- Inner side of a toy robot's hollow left arm; the arm turns by hand.
- Datum: shoulder axis on the torso-side face; x backward, y up, z outward.
- It closes a 0.25 mm tin shell. Shell outline, front edge: (−6,3.3) (−5.4,0.5) (−3.9,−2) (−3,−8.5) (−2.7,−18.5) (−2.7,−22.3) (−3.1,−24.5) (−4.5,−26.2) (−7.3,−28.2) (−10,−30.7). Rear edge: (4,7.5) (5.3,4.7) (5.6,1.8) (8.4,−4.8) (12.6,−15) (15.2,−22.3) (14,−27.3) (8,−32.3) (2.3,−36.2) (−0.6,−38.5). Corners at both ends are rounded 2.2.
- Shell tabs, 2.5 wide, at (−3.1,−6.9) (9.4,−7.3) (−6.3,−27.5) (4.4,−34.7).
- Shoulder rod: 2 mm hollow tail at the datum, against a 4 mm collar on the torso side.
- Hand: pegs 1.45 across at (−3.8,−32.8) and (−2.1,−30.8); a 3.2 wrist leaves at (−5.3,−34.6).
- Torso wall: 3.5 mm away.
- 20,000 yearly.

The plate has to follow a curved outline and hide the shell's cut edge. A shallow pan does both, so it is pressed from 0.25 mm tinplate with a lip drawn up all round.

The lip is 1.6 mm high overall and runs outside the shell with 0.05 mm of play. It also stiffens the thin plate against the pull of the shoulder rod. Its outer bottom edge has a 0.65 mm radius, which is pleasant to touch.

Four gaps, 3.0 mm wide, let the shell's tabs through. They fold onto the torso side, where they stand out about a quarter of a millimetre and stay clear of the wall 3.5 mm away.

The shoulder hole is 2.05 mm, a close fit for the rod's tail, which is rolled over inside. Two 1.5 mm holes take the hand's pegs and stop it turning. A 3.4 mm gap in the lip lets the wrist out. Holes and gaps are cut after the draw, so that it cannot pull them out of place.

The model, in CadQuery:

```python
"""Left arm plate."""

from math import atan2, cos, degrees, hypot, radians, sin
import cadquery as cq

TIN = 0.25
FOLD = 0.15  # inside radius of the shell's folded tabs
LAP = 0.05  # play between a lip and the wall that it laps
SLOT_L = 2.8
WIRE = 1.5
TAIL_HOLE = 2.05
ARM_ROWS = [  # front edge x, y; rear edge x, y; height
    (-6.0, 3.3, 4.0, 7.5, 7.2),  # top of the shoulder pad
    (-5.4, 0.5, 5.3, 4.7, 7.3),
    (-3.9, -2.0, 5.6, 1.8, 6.6),  # under the pad
    (-3.0, -8.5, 8.4, -4.8, 6.8),
    (-2.7, -18.5, 12.6, -15.0, 7.0),
    (-2.7, -22.3, 15.2, -22.3, 7.1),  # elbow
    (-3.1, -24.5, 14.0, -27.3, 7.0),
    (-4.5, -26.2, 8.0, -32.3, 6.7),
    (-7.3, -28.2, 2.3, -36.2, 6.3),
    (-10.0, -30.7, -0.6, -38.5, 6.2),  # cuff
]
ARM_END_R = 2.2
ARM_LIP = 1.6
ARM_LIP_R = 0.4
ARM_TABS = [(0, 2.75), (1, 3.25), (0, 7.7), (1, 7.6)]  # edge (front 0, rear 1), row
WRIST_D = 3.2
HAND_PEGS = (-2.4, -5)


def on(plane, x=0.0, y=0.0, turn=0.0):
    """The same plane with another origin, turned about its normal."""
    return cq.Workplane(plane).transformed(rotate=(0, 0, turn), offset=(x, y, 0)).plane


CUFF = ARM_ROWS[-1]
WRIST = on(cq.Plane.XY(), (CUFF[0] + CUFF[2]) / 2, (CUFF[1] + CUFF[3]) / 2, degrees(atan2(CUFF[3] - CUFF[1], CUFF[2] - CUFF[0])) - 90)
ARM_STEPS = [(hypot(b[0] - a[0], b[1] - a[1]) + hypot(b[2] - a[2], b[3] - a[3])) / 2 for a, b in zip(ARM_ROWS, ARM_ROWS[1:])]


def arm_row(s):
    """The row at the distance s down the arm, on curves that never overshoot the given rows."""
    rates = [[(v - u) / h for u, v in zip(a, b)] for a, b, h in zip(ARM_ROWS, ARM_ROWS[1:], ARM_STEPS)]
    slopes = [rates[0], *([2 * p * q / (p + q) if p * q > 0 else 0 for p, q in zip(a, b)] for a, b in zip(rates, rates[1:])), rates[-1]]
    k = 0
    while k < len(ARM_STEPS) - 1 and s > ARM_STEPS[k]:
        s, k = s - ARM_STEPS[k], k + 1
    h, t = ARM_STEPS[k], s / ARM_STEPS[k]
    return [(1 + 2 * t) * (1 - t) ** 2 * a + t * (1 - t) ** 2 * h * p + t * t * (3 - 2 * t) * b + t * t * (t - 1) * h * q
            for a, b, p, q in zip(ARM_ROWS[k], ARM_ROWS[k + 1], slopes[k], slopes[k + 1])]


def arm_edge(edge, s):
    """A plane on the front or rear edge of the arm, with its y pointing outward."""
    (x0, y0), (x, y), (x1, y1) = (arm_row(s + step)[2 * edge:2 * edge + 2] for step in (-0.3, 0, 0.3))
    return on(cq.Plane.XY(), x, y, degrees(atan2(y1 - y0, x1 - x0)) + 180 * (1 - edge))


def arm_stations(wall):
    """Front point and rear point of each section, `wall` inside the skin."""
    length, r, count = sum(ARM_STEPS), ARM_END_R, 30
    ends = [(r - (r - wall) * cos(a), r - (r - wall) * sin(a)) for a in map(radians, (0, 22, 45, 68))]
    middle = [(r + (length - 2 * r) * k / count, wall) for k in range(count + 1)]
    for s, inset in ends + middle + [(length - s, inset) for s, inset in reversed(ends)]:
        front, rear = arm_edge(0, s), arm_edge(1, s)
        across = (rear.origin - front.origin).normalized()
        yield [e.origin + across * (way * (inset - wall + wall / abs(across.dot(e.yDir)))) for e, way in ((front, 1), (rear, -1))]


def arm_plan(wall, z):
    """The outline of the arm at its rim."""
    front, rear = zip(*arm_stations(wall))
    cuff, top = ([a + (b - a) * (k / 6) for k in range(1, 6)] for a, b in ((front[-1], rear[-1]), (rear[0], front[0])))
    points = [*front, *cuff, *reversed(rear), *top]
    return cq.Workplane("XY").workplane(offset=z).spline(points, periodic=True, makeWire=True)


def arm_tab_edges():
    return [arm_edge(edge, sum(ARM_STEPS[:int(row)]) + row % 1 * ARM_STEPS[int(row)]) for edge, row in ARM_TABS]


def arm_plate_form(wall, top=ARM_LIP):
    form = arm_plan(wall - LAP - TIN, wall).extrude(top - wall)
    return form.faces("<Z").edges().fillet(ARM_LIP_R + TIN - wall)


def make_left_arm_plate():
    room = arm_plate_form(TIN, ARM_LIP + 1)
    part = arm_plate_form(0).cut(room)
    for edge in arm_tab_edges():
        part = part.cut(cq.Workplane(edge).center(0, 1 - TIN - FOLD).box(SLOT_L + 0.2, 2, 4))
    part = part.cut(cq.Workplane(WRIST).center(1 - TIN - FOLD, 0).box(2, WRIST_D + 0.2, 4))
    part = part.cut(cq.Workplane("XY").circle(TAIL_HOLE / 2).extrude(1, both=True))
    for x in HAND_PEGS:
        part = part.cut(cq.Workplane(WRIST).center(x, 0).circle(WIRE / 2).extrude(1, both=True))
    return part


result = make_left_arm_plate()
```
